A range finder stands on an upright plate at the front of a classroom rover. This piece is the base between that upright and the rover's deck. One goes in each of 3,000 kits a year.

Measure from the centre of its clamping screw, x rearward:

- M3 screw through (0, 0), finger-tight, about 67 N.
- The upright has two tenons, 2.5 mm thick in x and 5 mm wide, at y = ±7.5. They must pass right through into a part below.
- The deck has an opening under it, 12.5 mm in x and 23.3 mm in y, centred on the screw. A loose filler lies in it, level with the deck's top. The screw's head is below, on a 20 mm washer that bears on both the filler and the deck. The base must cover the opening.
- Users may later mount the base on a servo horn: hub up to 6 mm across, with a small screw 8 to 10 mm to each side. Its place is free, clear of the upright.

A flat 22 × 33 mm plate does both jobs. It reaches 7 mm ahead of the screw and 16.5 mm to each side, so it covers the opening all round. Behind the screw it runs 15 mm, which makes room for the servo horn clear of the upright.

The mortises are 2.9 × 5.4 mm, 0.4 mm over the tenons each way, so the upright drops in by hand. The screw hole is 3.4 mm. The horn's hub has a 6.5 mm hole 9.5 mm behind it. Two 5.5 × 2.6 mm slots beside the hub accept horns of different screw spacing.

It is laser-cut from 2.5 mm acrylic. The filler lies directly under the upright, so the clamping force passes straight through and does not bend the plate over the opening.

CAD program (build123d, mm):

```python
"""Sensor foot. Origin on the clamping screw's axis, at the plate's underside. The large hole and its two slots take a servo horn."""

from build123d import *

SHEET = 2.5
M3_CLEAR = 3.4
CORNER_R = 0.5  # the plate's outer corners
TENON_W, TENON_PITCH, TENON_PLAY = 5, 15, 0.4
FOOT_L, FOOT_W, FOOT_FRONT = 22, 33, 7
HORN_AT, HORN_D, HORN_SLOT, HORN_SLOT_PITCH = 9.5, 6.5, (5.5, 2.6), 18

with BuildPart() as foot:
    with BuildSketch():
        with Locations((FOOT_L / 2 - FOOT_FRONT, 0)):
            RectangleRounded(FOOT_L, FOOT_W, CORNER_R)
        Circle(M3_CLEAR / 2, mode=Mode.SUBTRACT)
        with GridLocations(0, TENON_PITCH, 1, 2):
            Rectangle(SHEET + TENON_PLAY, TENON_W + TENON_PLAY, mode=Mode.SUBTRACT)
        with Locations((HORN_AT, 0)):
            Circle(HORN_D / 2, mode=Mode.SUBTRACT)
            with GridLocations(0, HORN_SLOT_PITCH, 1, 2):
                SlotOverall(*HORN_SLOT, rotation=90, mode=Mode.SUBTRACT)
    extrude(amount=SHEET)

result = foot.part
```
